A braided metal hose for helium needs a ring at each end to hold the braid's cut wires and take part in the end weld.

- The braid measures 21.2 mm over its crests. The ring must slide over it, then grip it.
- Datum: the weld plane at the hose end. The core's last fold is flared over the wires there, to 20.9 mm diameter, and is welded to the ring.
- A fitting with a rim 22.4 mm outside and 20.6 mm inside is then welded onto that plane.
- The hose is straight for 25 mm behind the datum and may bend beyond.
- Hose thrust is 500 N at 24 bar; burst is to be four times that.
- Dry indoor air, 10 to 50 °C.
- 6,000 a year.

The ring must be loose for assembly, tight in use and weldable to a stainless core. I turn it from 304 and crimp it.

It is made 0.6 mm wider than its final size. The 21.5 mm bore then passes the 21.2 mm braid with 0.15 mm a side. Crimping closes it to 20.9 mm, which presses the crests in by 0.15 mm a side and brings the bore to the edge of the core's flare, so one weld catches core, wires and ring.

The finished outside is 23 mm. This leaves a 1.05 mm wall to fuse, and a face that reaches past the fitting's 22.4 mm rim to support the second weld. The ring is 10 mm long, so it holds the wires well behind the weld and keeps bending away from it, while staying within the straight 25 mm. The two rear edges have 0.3 mm chamfers, since the braid leaves the ring there.

The model, in build123d:

```python
"""Collar, drawn as crimped; wider = 0.6 gives it as turned. The weld plane is at Z = -47.3, and the hose runs from it towards -Z."""

from build123d import *

EDGE = 0.3  # broken edges
CORE_WALL = 0.2
HOSE_END = -47.5
COLLAR_D, COLLAR_L = 23, 10
GRIP_D = 20.9
WELD_Z = HOSE_END + CORE_WALL
wider = 0

with BuildPart() as collar:
    with BuildSketch(Plane.XY.offset(WELD_Z)):
        Circle((COLLAR_D + wider) / 2)
        Circle((GRIP_D + wider) / 2, mode=Mode.SUBTRACT)
    extrude(amount=-COLLAR_L)
    chamfer(collar.edges().group_by(Axis.Z)[0], EDGE)

result = collar.part
```
